The back half of a wall outlet's body holds its circuit board and wire terminals inside a 73 x 50 mm wall box, dry, up to 40 °C; 2,000,000 a year. From the centre of its back (X across, Y up, Z forward, mm), the board's underside lies at Z 3.6: 59.2 long, 24 wide, 38.8 across the middle, with parts below needing 2.2, three of them 2.6, and a guide with two 1.6 holes at X ±5.9, Y 2.1, resting at Z 1.4. The separator's 1.2 spigot enters at Z 20.8; terminal plates, 0.8 x 12.8, have outer faces at X ±16.5 and screws at Y ±19.5, Z 13, driven from the sides to 1.8 N·m; 10 AWG wires enter from behind at X ±14.2, 3.8 either side of each screw; an earth wire rises at X -10.4, beyond Y -31, to a lug 9.2 wide and 1.2 thick, centred on the same X, with its outer face at Y -30 and its foot at Z 17; four 2 x 22 screws at X ±18.2, Y ±30.2 must reach Z 28.4.

The piece is an open box full of fixed heights, so I mould it in PVC, which resists flame and is cheap, with everything reachable in a straight pull. That decides the terminal openings: they are 11.2 mm wide and run up to the rim, so no slide is needed and the screws drop in from the front.

The board rests on a ledge at Z 3.6. Below it the floor is 1.4 mm thick, recessed to 1.0 only under the three tallest parts. Two tapered dowels on the floor find the guide's holes. Slots 13.2 mm wide hold the terminal plates against the screws' torque.

The wire holes are 3.1 mm, enough for 10 AWG, and a slot open to the back admits the earth wire. Each corner screw bears on a 2 mm web with its seat at Z 6.4, which puts the tip at 28.4. Above the web the corner is cored out to keep thick plastic away. At the rim, the end walls are about 1.2 mm.

CAD program (CadQuery, mm):

```python
"""Housing."""

from math import radians, tan
import cadquery as cq

DRAFT = 0.5
SIDES = (1, -1)  # hot, neutral
BODY_X, BODY_Y = 21.3, 33.4  # half width, half length
FLANGE_Z = 28.9
RIM_Z = 20.8
DECK_Z = 19.6
FLOOR_Z = 1.4
RECESS_X, STEP_Z = 17.8, 4.4  # terminal recesses, back of the corner blocks
SCREW_X, SCREW_Y, SCREW_SEAT_Z = 18.2, 30.2, 6.4  # housing screws, in the middle of the cover's corner bosses
SCREW_D = 2
SCREW_HEAD = 3.5
BAND_Y = 2.1
STRAP_T = 1.2
LUG_X = -10.4
LUG_Y = -30
LUG_W = 9.2
LUG_FOOT_Z = 17
LUG_SILL_Z = 18.6
NICHE_X, NICHE_Y = (LUG_X - LUG_W / 2 - 0.15, LUG_X + LUG_W / 2 + 0.15), LUG_Y + STRAP_T + 0.1  # its sides and its back
TERMINAL_X = 16.5
TERMINAL_Y = 19.5
PLATE_Y = 6.4
PLATE_FOOT_Z = 6.5
WINDOW_Y = 5.6
SILL_Z = 7.2
WIRE_X = 14.2
WIRE_Y = 3.8
WIRE_HOLE = 3.1
BOARD_Z = 3.6
PROCESSOR, THYRISTOR, DETECTOR, RELIEF = (-14.4, 1.5), (-7.4, 19), (-7.6, -8.1), 0.4  # the tallest parts under the board, and the floor's recesses for them
ARM_X = 5.9
DOWEL_D = 1.5


def flipped(corners, u=1, v=1):
    return [(u * x, v * y) for x, y in corners]


def both_sides(half):
    return half + flipped(half, u=-1)[::-1]


def all_round(quarter):
    return both_sides(quarter + flipped(quarter, v=-1)[::-1])


def prism(corners, z0, z1, draft=0):
    """Extrudes corners from z0 to z1, narrowing by draft."""
    return cq.Workplane("XY", origin=(0, 0, z0)).polyline(corners).close().extrude(z1 - z0, taper=draft)


def span(middle, half):
    return middle - half, middle + half


def block(xs, ys, z0, z1, draft=0):
    middle = (sum(xs) / 2, sum(ys) / 2, z0)
    return cq.Workplane("XY", origin=middle).rect(abs(xs[1] - xs[0]), abs(ys[1] - ys[0])).extrude(z1 - z0, taper=draft)


def boss(x, y, d, z0, z1, draft=0):
    """A round boss or hole from z0 to z1, narrowing by draft."""
    if not draft:
        return cq.Workplane("XY", origin=(x, y, z0)).circle(d / 2).extrude(z1 - z0)
    h = abs(z1 - z0)
    cone = cq.Solid.makeCone(d / 2, d / 2 - h * tan(radians(draft)), h, cq.Vector(x, y, z0), cq.Vector(0, 0, z1 - z0))
    return cq.Workplane(obj=cone)


wall_x, near, far = TERMINAL_X + 0.2, *span(TERMINAL_Y, WINDOW_Y)

# Body: a core between the terminal recesses, a wide middle and two wide ends
end = (
    cq.Workplane("XY", origin=(0, 0, FLANGE_Z))
    .moveTo(14.3, 24.1)
    .lineTo(BODY_X, 26.3)
    .lineTo(BODY_X, BODY_Y - 1)
    .tangentArcPoint((BODY_X - 1, BODY_Y), relative=False)
    .lineTo(1 - BODY_X, BODY_Y)
    .tangentArcPoint((-BODY_X, BODY_Y - 1), relative=False)
    .lineTo(-BODY_X, 26.3)
    .lineTo(-14.3, 24.1)
    .close()
    .extrude(-FLANGE_Z, taper=DRAFT)
)
housing = (
    block(span(0, RECESS_X), span(0, 28), FLANGE_Z, 0, DRAFT)
    .union(prism(all_round([(14.3, 17.8), (BODY_X, 9.6)]), FLANGE_Z, 0, DRAFT))
    .union(end)
    .union(end.mirror("XZ"))
    .cut(block(span(0, 30), span(0, 40), RIM_Z, FLANGE_Z + 1))
)

# Room with a ledge for the board, a seat for the separator and a sump for the board's parts
housing = housing.cut(block(span(0, 12.4), span(0, 28), RIM_Z, BOARD_Z, DRAFT))
housing = housing.cut(prism(all_round([(17.4, 11.7), (19.9, 9)]), RIM_Z, BOARD_Z, DRAFT))
for e in SIDES:
    housing = housing.cut(block(span(0, 13.6), (e * 26.8, e * 32.1), RIM_Z, BOARD_Z, DRAFT))
    housing = housing.cut(block(span(0, wall_x), (e * near, e * far), RIM_Z, BOARD_Z, DRAFT))
seat = (
    block(span(0, 13.6), span(0, 32.1), RIM_Z, DECK_Z, DRAFT)
    .union(block(span(0, wall_x), span(0, far), RIM_Z, DECK_Z, DRAFT))
    .union(prism(all_round([(13.5, 15.8), (19.9, 9)]), RIM_Z, DECK_Z, DRAFT))
)
housing = housing.cut(seat)
housing = housing.cut(prism(all_round([(11.2, 30.8), (11.2, 10.4), (16.4, 10.4), (18.6, 8.2)]), BOARD_Z, FLOOR_Z))
for (x, y), (half_x, half_y) in (PROCESSOR, (2.6, 5)), (THYRISTOR, (3.7, 2.4)), (DETECTOR, (2.2, 1.6)):
    housing = housing.cut(block(span(x, half_x), span(y, half_y), FLOOR_Z, FLOOR_Z - RELIEF).edges("|Z").fillet(0.6))

# Channel for the earth wire, and a window and a slot for the lug
housing = (
    housing.union(block((-14.5, NICHE_X[1]), (-32.5, LUG_Y + 0.05), FLOOR_Z, LUG_SILL_Z, DRAFT))
    .cut(block(span(LUG_X, 3.4), (-34, LUG_Y - 1.2), 0, RIM_Z, DRAFT))
    .cut(block(NICHE_X, (-34, NICHE_Y), RIM_Z, LUG_SILL_Z, DRAFT))
    .cut(block(NICHE_X, (LUG_Y - 0.1, NICHE_Y), LUG_SILL_Z, LUG_FOOT_Z - 0.2))
)

for s in SIDES:
    housing = housing.union(boss(s * ARM_X, BAND_Y, DOWEL_D, FLOOR_Z, FLOOR_Z + 1.5, draft=8))  # finds the lifter's guide
    housing = housing.union(block((s * 17, s * (RECESS_X + 0.3)), span(TERMINAL_Y, WIRE_Y - 1.7), SILL_Z, 0, DRAFT))  # land between the load wires
    for e in SIDES:
        y = e * TERMINAL_Y
        housing = (
            housing.cut(block((s * 16, s * 22), span(y, WINDOW_Y), RIM_Z, SILL_Z, DRAFT))
            .cut(block((s * (wall_x - 1.15), s * wall_x), span(y, PLATE_Y + 0.2), RIM_Z, PLATE_FOOT_Z, DRAFT))
            .cut(block((s * 15, s * 23), (e * 26.3, e * 35), 0, STEP_Z, DRAFT))
            .cut(block((s * 17.4, s * 23), (e * 24, e * 35), 0, STEP_Z, DRAFT))
            .cut(boss(s * SCREW_X, e * SCREW_Y, SCREW_HEAD + 0.3, STEP_Z, SCREW_SEAT_Z))
            .cut(boss(s * SCREW_X, e * SCREW_Y, SCREW_D + 0.3, SCREW_SEAT_Z, RIM_Z))
            .cut(boss(s * SCREW_X, e * SCREW_Y, SCREW_HEAD + 0.3, RIM_Z, SCREW_SEAT_Z + 2, DRAFT))  # cores the corner out
        )
        for k in SIDES:  # holes for wires from behind
            housing = housing.cut(boss(s * WIRE_X, y + k * WIRE_Y, WIRE_HOLE, 0, BOARD_Z))
            housing = housing.cut(block((s * 12.6, s * 19), span(y + k * WIRE_Y, 1.6), 0, 1.5))
    housing = housing.cut(block((s * 12.6, s * 19), span(-TERMINAL_Y, WIRE_Y), 0, 1.5))

result = housing
```
